- Rear cover of a servo motor: it closes over the encoder and holds two cable glands. Dry indoor use, IP40.
- Datum: front face and shaft axis, angles from the rear.
- It sits on a 63.5 mm square block with a spigot of 49.97 x 2 mm. M4 threads lie at (-23.57, 23.57) and (23.57, -23.57) mm, and the cover may not overhang the block.
- Leads at up to 340 V run inside, so the cover must be earthed. The block is earthed, and its spigot and seating face are bare metal for this.
- Inside stands a round cap, 45.1 mm across, up to 23.7 mm. A connector behind it needs room up to 36 mm.
- Two 4 mm looms come in 26 mm from the axis, at 53 and 233 degrees.
- Both glands are M16 x 1.5 with 7 mm studs and 19 mm hexagons. They point up, side by side.
- Length is free up to 60 mm.
- Yearly need: 600.

The glands fix the length. The cables come in through their studs, and the cap leaves less than 2 mm under the top wall, so the glands must stand behind it. With their axes at 32.5 mm, the 16 mm threads begin at 24.5 mm, just clear of the cap. The room is 41 mm deep and the end wall 2.5 mm thick, which makes 43.5 mm.

The room is 48 mm square, so the cap has about 1.4 mm all round. Its corners have a 13 mm radius. That leaves metal for the two long M4 screws, 2.5 mm beside their holes, and still lets the looms by.

Outside, 57.2 mm square gives a 4.6 mm top wall, or three turns of gland thread. The glands stand 12.2 mm either side of centre, so their hexagons clear each other.

It is milled from 6061-T6 bar, open side first, and anodised. The front face and the recess for the spigot are masked and stay bare, because anodising insulates and would cut the cover off from earth. A casting tool wouldn't pay at 600 a year.

CAD program (FreeCAD, mm):

```python
"""Encoder cover."""

import FreeCAD as App
import Part
from FreeCAD import Vector

FRAME, FRAME_R = 57.2, 4
MOUNT_SQUARE = 47.14
FLANGE_T, BODY_L, PLATE_T, ADAPTER_L, HOUSING_L, COVER_L = 6.35, 52.05, 5.6, 30, 33, 43.5
EDGE = 0.5
LEAD_IN = 0.3
PLATE_AT = FLANGE_T + BODY_L
ADAPTER_AT = PLATE_AT + PLATE_T
HOUSING_AT = ADAPTER_AT + ADAPTER_L
COVER_AT = HOUSING_AT + HOUSING_L
CLEARANCE = {2: 2.4, 2.5: 2.9, 3: 3.4, 4: 4.5}
COUNTERBORE_D = {3: 6, 4: 7.5}
COVER_SEAT = 5
REAR_SPIGOT_D = 50
RECESS_DEPTH = 2.3
COVER_ROOM, COVER_ROOM_R, COVER_END = 48, 13, 2.5
LARGE_GLAND = (16, 19, 17.8, 4.6, 15.5, 21.6)
GLAND_THREAD = 15
REAR_GLAND_X = 12.2
REAR_GLAND_AT = 159.5


def four(x, y):
    return [(x, y), (-x, y), (-x, -y), (x, -y)]


CORNERS = four(MOUNT_SQUARE / 2, MOUNT_SQUARE / 2)
DIAGONAL = CORNERS[1::2]


def recess(d, depth):
    """A bore up from z = 0 with a lead-in at its mouth."""
    lead_in = Part.makeCone(d / 2 + LEAD_IN, d / 2, LEAD_IN)
    bore = Part.makeCylinder(d / 2, depth - LEAD_IN, Vector(0, 0, LEAD_IN))
    # The seam lies on the diagonal, in the open corner of the room
    return lead_in.fuse(bore).rotated(Vector(0, 0, 0), Vector(0, 0, 1), 45)


def square_block(width, radius, length, rear_edge=0):
    block = Part.makeBox(width, width, length, Vector(-width / 2, -width / 2, 0))
    upright = [e for e in block.Edges if e.BoundBox.ZLength > length / 2]
    block = block.makeFillet(radius, upright)
    if rear_edge:
        rear = [e for e in block.Edges if abs(e.CenterOfMass.z - length) < 1e-4]
        block = block.makeChamfer(rear_edge, rear)
    return block


def gland_hole(thread, x, top, z):
    """A tapped hole straight down from a top face."""
    return Part.makeCylinder(thread / 2, GLAND_THREAD, Vector(x, top, z), Vector(0, -1, 0))


cover = square_block(FRAME, FRAME_R, COVER_L, EDGE)
cover = cover.cut(square_block(COVER_ROOM, COVER_ROOM_R, COVER_L - COVER_END))
cover = cover.cut(recess(REAR_SPIGOT_D, RECESS_DEPTH))

for x, y in DIAGONAL:
    cover = cover.cut(Part.makeCylinder(CLEARANCE[4] / 2, COVER_L + 2, Vector(x, y, -1)))
    cover = cover.cut(Part.makeCylinder(COUNTERBORE_D[4] / 2, COVER_SEAT, Vector(x, y, COVER_L - COVER_SEAT)))

for x in (REAR_GLAND_X, -REAR_GLAND_X):
    cover = cover.cut(gland_hole(LARGE_GLAND[0], x, FRAME / 2, REAR_GLAND_AT - COVER_AT))

result = cover.removeSplitter()
Part.show(result)
```
